On the compressor's input shaft, a hardened sleeve for the oil seal sits next to a belt pulley. The sleeve is a press fit, but with heat and vibration it could creep toward the pulley, and the bearing ring behind it could follow. Fill the space so that neither can.

The shaft is 25.01 mm there and turns at 3742 rpm. Taking the sleeve's end face as zero, the pulley's face is at 3.5 mm. The sleeve is 30 mm outside. The pulley seats on a shoulder of the shaft and must still reach it, so don't let your part clamp. It works in air at up to about 85 °C, just outside the seal. One per compressor, 60 a year.

This is a plain ring, turned, bored and parted off from bar in one setting, then faced to length. Free-cutting steel is hard enough, because the ring only has to stand in the way; it carries no steady load.

The length decides whether it works. At 3.4 mm it leaves 0.1 mm in the space of 3.5 mm, so with every part at its nominal size the pulley still reaches its shoulder, and the sleeve can creep no more than that tenth.

A fixed 3.4 mm wouldn't ensure this on every shaft. The space is what the bearing ring (15 mm) and the sleeve (38.5 mm) leave of the 57 mm between two shoulders of the shaft, and that length is only good to ±0.15 mm. At 56.85 mm the space is 3.35 mm, and such a ring would hold the pulley 0.05 mm off its shoulder; on a long shaft the sleeve could creep 0.25 mm. So I have the rings parted off at 4 mm and each one faced for its own shaft. Push the bearing ring and the sleeve home, measure from the sleeve's end to the pulley's shoulder, and face the ring to 0.05 to 0.1 mm less. Then the pulley always reaches its shoulder, and the sleeve can creep a tenth at most. Even a long shaft with both rings 0.12 mm narrow, as bearing tolerances allow, has a space of 3.89 mm, so 4 mm is always enough. The program draws the ring for the nominal space, at 3.4 mm.

The outside is 30 mm, the same as the sleeve, so the two end faces meet over their full width. The bore is 25.1 mm, which slides over the shaft by hand. The ring can sit about 0.05 mm off centre, but it weighs about 6 g, so it needs no balancing. A black finish keeps off rust; the end that is faced to fit is left bare, so oil it and turn it to the sleeve.

The part in OpenSCAD (millimetres):

```openscad
// Pulley spacer. Keeps the seal's sleeve, and the bearing's inner ring behind it, from walking along the shaft.
// Drawn for the nominal space. Part off at 4 mm, and face to 0.05 to 0.1 mm less than the space measured on its shaft.

$fn = 96;
eps = 0.01;

BELT_Y = -240;
AIREND_Y = -34;
SUCTION_SEAT = 135;
MALE_BEARING = [25, 52, 15];
PULLEY_Z = AIREND_Y - BELT_Y;
SEAL_SLEEVE = [30, 38.5];

PULLEY_HALF = 14;
SEAL_SLEEVE_AT = SUCTION_SEAT + MALE_BEARING[2];

module boss(d, z0, z1, bore) {
    translate([0, 0, z0])
        difference() {
            cylinder(d = d, h = z1 - z0);
            translate([0, 0, -eps])
                cylinder(d = bore, h = z1 - z0 + 2 * eps);
        }
}

boss(SEAL_SLEEVE[0], 0, PULLEY_Z - PULLEY_HALF - SEAL_SLEEVE_AT - SEAL_SLEEVE[1] - 0.1, bore = MALE_BEARING[0] + 0.1);
```
